A guest of up to 160 kg lies on this cushion of a massage table, of which 250 are built a year. It sits on a plywood deck 18 mm thick, 700 mm wide and 1,950 mm long with half-round ends, the head end hollowed to a 228 mm radius, so that its middle lies 1,929 mm from the foot end; a 1.5 mm cover goes over the cushion and round the deck's lower edge. A leg bolster slides across it with its underside 109 mm above the deck's top and its brackets 810 mm apart; these turn in under the deck with an inner radius of 55 mm, and pass 5 mm below it. A round face cushion, 300 mm across, comes as near as 208 mm from the deck's hollow edge to its own centre, and tilts by 6 degrees either way about an axis 46 mm below the top of its upright side.

Polyurethane foam, moulded in one piece, gives soft edges without glued joints. The mould parts where the pad is widest, so the piece comes out cleanly.

The foam is 102.5 mm thick on the deck, with raised lines 1 mm high on top. With the cover that makes 105 mm, and the bolster passes 4 mm above. The width is 797 mm, or 800 mm covered, which leaves 5 mm to each bracket at the side. Underneath, where the brackets turn in, 3.5 mm stay free below the cover.

The foam reaches 48.5 mm beyond the deck all round and comes down over its edge. A 48.5 mm radius brings it back to the deck's underside, so the guest's legs never meet wood and the cover wraps without a corner. The upper edge has a radius of 43.5 mm.

At the head end the foam follows the deck's hollow. The face cushion's near edge is 58 mm from the deck there, so 8 mm stay free after the cover while the face cushion is level. Tilted 6 degrees toward the pad, its upper edge comes about 4 mm nearer, and about 4 mm stay free.

The model, in FreeCAD:

```python
"""Pad foam. z = 0 is the floor, and the deck's top lies at z = 398; y = 0 is the table's middle, with the deck's foot end at y = -985 and the head end toward +Y."""

import FreeCAD as App
import Part
from FreeCAD import Vector
import math

PAD_R, PAD_STRAIGHT, PAD_TOP, PAD_TOP_R, PAD_LOW_R = 400, 635, 502, 45, 50
NOTCH_R, NOTCH_DEPTH, NOTCH_CORNER = 178, 41, 110
DECK_Z = 380
DECK = 18
COVER = 1.5
BEAD_R, BEAD_HIGH, BEAD_RUN_OUT, BEAD_PITCH, BEAD_ENDS = 5, 1, 10, 62.5, (-660, 640)
KEYHOLE_Y, KEYHOLE_R, KEYHOLE_FLARE, BEAD_FANS, BEAD_FAN_END, BEAD_MIDDLE_END = 650, 170, 450, [(360, 192), (400, 214)], 680, 345
X, Y, Z = Vector(1, 0, 0), Vector(0, 1, 0), Vector(0, 0, 1)


def arc(a, b, c):
    return Part.Arc(a, b, c).toShape()


def arc_middle(at, way, to):
    """The middle point of the arc that leaves one point along way and ends at another."""
    half, along = (to - at).Length / 2, (to - at).normalize()
    lean = way + along
    return at + lean * (half / lean.dot(along))


def flipped(p):
    return Vector(-p.x, p.y, p.z)


def pad_plan(inset, z):
    """The pad's outline with its notch and rounded corners, moved inward by inset."""
    r, corner, notch = PAD_R - inset, NOTCH_CORNER - inset, NOTCH_R + inset
    head = Vector(0, PAD_STRAIGHT, z)
    bite = Vector(0, PAD_STRAIGHT + PAD_R - NOTCH_DEPTH + NOTCH_R, z)

    # the corner's centre, from its distances to the centres of the head and the notch
    to_head, to_bite, apart = PAD_R - NOTCH_CORNER, NOTCH_R + NOTCH_CORNER, bite.y - head.y
    up = (apart ** 2 + to_head ** 2 - to_bite ** 2) / (2 * apart)
    centre = head + Vector(math.sqrt(to_head ** 2 - up ** 2), up, 0)

    outer = head + (centre - head).normalize() * r
    inner = bite + (centre - bite).normalize() * notch
    tip = centre + (outer + inner - centre * 2).normalize() * corner
    low, high = Vector(r, -PAD_STRAIGHT, z), Vector(r, PAD_STRAIGHT, z)
    shoulder = arc_middle(high, Y, outer)
    return Part.Face(Part.Wire([
        Part.makeLine(low, high),
        arc(high, shoulder, outer),
        arc(outer, tip, inner),
        arc(inner, bite - Y * notch, flipped(inner)),
        arc(flipped(inner), flipped(tip), flipped(outer)),
        arc(flipped(outer), flipped(shoulder), flipped(high)),
        Part.makeLine(flipped(high), flipped(low)),
        arc(flipped(low), Vector(0, -PAD_STRAIGHT - r, z), low),
    ]))


def cushion():
    """The pad's body, inside the cover's face."""
    bottom, top = DECK_Z, PAD_TOP - COVER
    body = pad_plan(COVER, bottom).extrude(Z * (top - bottom))
    for z, r in ((top, PAD_TOP_R), (bottom, PAD_LOW_R)):
        body = body.makeFillet(r - COVER, [e for e in body.Edges if abs(e.CenterOfMass.z - z) < 0.01])
    return body


def run_out(at, way):
    """Points of the arc that takes a bead's end down into the pad."""
    low = at + way * BEAD_RUN_OUT - Z * (BEAD_HIGH + 0.5)
    return at, arc_middle(at, way, low), low


def bead_lines():
    """A loop, a middle line, a keyhole under the chest, and two lines on each side that fan out round it."""
    half, (foot, head) = 4 * BEAD_PITCH, BEAD_ENDS

    def start(x):
        return Vector(x, foot - math.sqrt((half - BEAD_R - BEAD_RUN_OUT - 2) ** 2 - x * x), 0)

    def lead_in(at):
        return arc(*reversed(run_out(at, -Y)))

    loop = [
        Part.makeLine(Vector(half, foot, 0), Vector(half, head, 0)),
        arc(Vector(half, head, 0), Vector(0, head + half, 0), Vector(-half, head, 0)),
        Part.makeLine(Vector(-half, head, 0), Vector(-half, foot, 0)),
        arc(Vector(-half, foot, 0), Vector(0, foot - half, 0), Vector(half, foot, 0)),
    ]

    end = Y * BEAD_MIDDLE_END
    middle = [lead_in(start(0)), Part.makeLine(start(0), end), arc(*run_out(end, Y))]

    flare = Vector(BEAD_PITCH + KEYHOLE_FLARE, KEYHOLE_Y - math.sqrt((KEYHOLE_FLARE + KEYHOLE_R) ** 2 - (KEYHOLE_FLARE + BEAD_PITCH) ** 2), 0)
    throat, cheek = flare - X * KEYHOLE_FLARE, Y * KEYHOLE_Y + (flare - Y * KEYHOLE_Y).normalize() * KEYHOLE_R
    neck, first = arc_middle(throat, Y, cheek), start(BEAD_PITCH)
    keyhole = [
        lead_in(first),
        Part.makeLine(first, throat),
        arc(throat, neck, cheek),
        arc(cheek, Y * (KEYHOLE_Y + KEYHOLE_R), flipped(cheek)),
        arc(flipped(cheek), flipped(neck), flipped(throat)),
        Part.makeLine(flipped(throat), flipped(first)),
        arc(*run_out(flipped(first), -Y)),
    ]

    lines = [loop, middle, keyhole]
    for k, (y, x) in enumerate(BEAD_FANS, 2):
        for side in (1, -1):
            a, b = Vector(side * k * BEAD_PITCH, y, 0), Vector(side * x, BEAD_FAN_END, 0)
            between = (a + b) * 0.5
            lines.append([
                lead_in(start(a.x)),
                Part.makeLine(start(a.x), a),
                arc(a, arc_middle(a, Y, between), between),
                arc(between, arc_middle(b, -Y, between), b),
                arc(*run_out(b, Y)),
            ])
    return lines


def bead(edges):
    """A round bead along a line, raised to the pad's top."""
    first = edges[0]
    at, way = first.valueAt(first.FirstParameter), first.tangentAt(first.FirstParameter)
    profile = Part.Wire([Part.makeCircle(BEAD_R - COVER)])
    profile.Placement = App.Placement(at, App.Rotation(Z, way))
    tube = Part.Wire(edges).makePipeShell([profile], True, False)
    return tube.translated(Z * (PAD_TOP + BEAD_HIGH - BEAD_R))


foam = cushion().fuse([bead(edges) for edges in bead_lines()])
deck = pad_plan(PAD_LOW_R, DECK_Z).extrude(Z * DECK)

result = foam.cut(deck)
Part.show(result)
```
